- Rear panel for the mains entry of an instrument; it also separates mains from low-voltage cards at higher x.
- Datum: case axis, x and z; depth forward from the panel's rear face.
- Room: x -93 to -19, z -38 (deck) to 46. From depth 5 to 60, the deck is free up to x 5.
- Deck: slot 20.4 x 2.4 at x -70; M3 screws from below at x -4.5, depths 32 and 50.
- Rail across the front face at z 38 to 44, 10 deep; M3 at x -31 and -80.
- Case screw M3 at (-88, 11.5), pulling back about 50 N.
- Snap-in inlet for 2 mm sheet, 31 x 27, at (-60, -19.5), pushed with 100 N. Selector: 26 mm barrel at (-61, 20), with a key 3 wide that reaches 14 from its centre towards +x. Switch 8 x 12 at (-33, -17.5).
- Mains board up to x -22.5, on M3 pillars at (-26.5, 32.5), (-77, 32.5), (-81, -17.5), (-33, -33); wiring to depth 50.
- Earth screw M3.5 at (-75.5, 0).

The inlet's catches settle the thickness at 2 mm. Aluminium 5052-H32 folds well at that gauge and takes pressed nuts; the panel is laser cut and folded, and the pillar's hole at (-26.5, 32.5) is drilled after that. Its edge is only 1.3 mm from the screen's bend, where folding would pull a finished hole out of round.

Its inner edge turns forward into a screen 56 mm deep, past the board and its wiring, and earthed with the panel. The screen ends in a 30 mm long foot that turns away from the mains side, so its two screws stay clear of the board. A relief frees the foot's bend from the rest of the screen.

A tongue, 20 x 2 mm, drops into the deck's slot and holds the lower edge when a plug is pushed in; two 4 mm holes tie the top to the rail. A notch at the screen's top lets the rail pass.

The selector's opening has a slot for its key, which takes the coin's torque. A 4.5 mm hole receives a riveted, threaded bush for the case screw, because 2 mm of aluminium is a short thread for a screw undone at every service.

CAD program (build123d, mm):

```python
"""Mains panel."""

from build123d import *

BEND_R = 1.2
ALU = 2  # rear panels; their bends take a radius of one thickness
M3_CLEAR = 3.4
CLINCH_HOLE = 4.2
M3_LOOSE = 4  # play for screws that meet across bends
CASE_SCREWS = [(-88, 11.5), (88, 11.5)]  # they also earth the case, which slides off and has no wire
DECK = -38
CHASSIS_W = 185
CHASSIS_TOP = 45.5
FLANGE, FLANGE_L, FLANGE_HOLE, WALL_HOLES = 22, 30, 15, (6, 24)  # feet of the outer panels
TONGUE_W = 20
TONGUE_L = 2
MAINS_TONGUE = -70
MAINS_X = -19.5
MAINS_WALL = 56
BUSH_HOLE = 4.5
RAIL_W = 10
RAIL_H = 6
RAIL_Z = 41
ROD_X = 80
MAINS_TIES = (-ROD_X, -31)
INLET = (-60, -19.5)
INLET_CUT = (31, 27)
SELECTOR = (-61, 20)
BARREL_D, BARREL_KEY, BARREL_PLAY = 26, (14, 3), 0.2
SWITCH = (-33, -17.5)
SWITCH_CUT = (8, 12)
UPPER_PILLARS, LOWER_PILLARS = [(-26.5, 32.5), (-77, 32.5)], [(-81, -17.5), (-33, -33)]
PILLARS = UPPER_PILLARS + LOWER_PILLARS
EARTH, EARTH_HOLE = (-75.5, 0), 3.8
ON, UNDER = (Align.CENTER, Align.CENTER, Align.MIN), (Align.CENTER, Align.CENTER, Align.MAX)


def wall_holes(x, depth):
    return [(x + FLANGE_HOLE, y - depth) for y in WALL_HOLES]


def folded(plane, corners, thickness, length):
    """Sheet folded along the corners of its middle line."""
    with BuildPart() as sheet:
        with BuildSketch(plane):
            with BuildLine():
                FilletPolyline(*corners, radius=max(BEND_R, thickness) + thickness / 2)
            trace(line_width=thickness)
        extrude(amount=length, dir=plane.z_dir)
    return sheet.part


def outer_panel(x, depth, ties, tongue):
    """A rear panel whose inner edge, at x, folds forward into a screen with a foot."""
    side = 1 if x > 0 else -1
    wall, edge, foot = x + side * ALU / 2, side * CHASSIS_W / 2, DECK + ALU / 2
    with BuildPart() as panel:
        add(folded(Plane.XY.offset(DECK), [(edge, -ALU / 2), (wall, -ALU / 2), (wall, -depth)], ALU, CHASSIS_TOP - DECK))
        with Locations((wall, FLANGE_L / 2 - depth, DECK)):
            Box(ALU, FLANGE_L + 4, 5, align=ON, mode=Mode.SUBTRACT)  # bend relief
        add(folded(Plane.XZ.offset(depth), [(wall, 0), (wall, foot), (x + FLANGE, foot)], ALU, -FLANGE_L))
        with Locations((tongue, -ALU / 2, DECK)):
            Box(TONGUE_W, ALU, TONGUE_L, align=UNDER)
        with Locations(wall_holes(x, depth)):
            Hole(CLINCH_HOLE / 2)
        with Locations(Plane.XZ), Locations(CASE_SCREWS[x > 0]):
            Hole(BUSH_HOLE / 2)
        with Locations(Plane.XZ), Locations([(tie, RAIL_Z) for tie in ties]):
            Hole(M3_LOOSE / 2)
        with Locations((x, 0, RAIL_Z - RAIL_H / 2 - 1)):  # the rail passes over the screen
            Box(5 * ALU, 2 * (ALU + RAIL_W + 1), 2 * RAIL_H, align=ON, mode=Mode.SUBTRACT)
    return panel.part


def selector_barrel(play=0):
    """Its key keeps the index on top and takes the coin's torque."""
    with BuildSketch() as barrel:
        Circle(BARREL_D / 2 + play)
        Rectangle(BARREL_KEY[0] + play, BARREL_KEY[1] + 2 * play, align=(Align.MIN, Align.CENTER))
    return barrel.sketch


with BuildPart() as panel:
    add(outer_panel(MAINS_X, MAINS_WALL, MAINS_TIES, MAINS_TONGUE))
    with BuildSketch(Plane.XZ):
        with Locations(INLET):
            RectangleRounded(*INLET_CUT, 1)
        with Locations(SWITCH):
            Rectangle(*SWITCH_CUT)
        add(Pos(SELECTOR) * selector_barrel(BARREL_PLAY))
        with Locations(PILLARS):
            Circle(M3_CLEAR / 2)
        with Locations(EARTH):
            Circle(EARTH_HOLE / 2)
    extrude(amount=ALU, mode=Mode.SUBTRACT)

result = panel.part
```
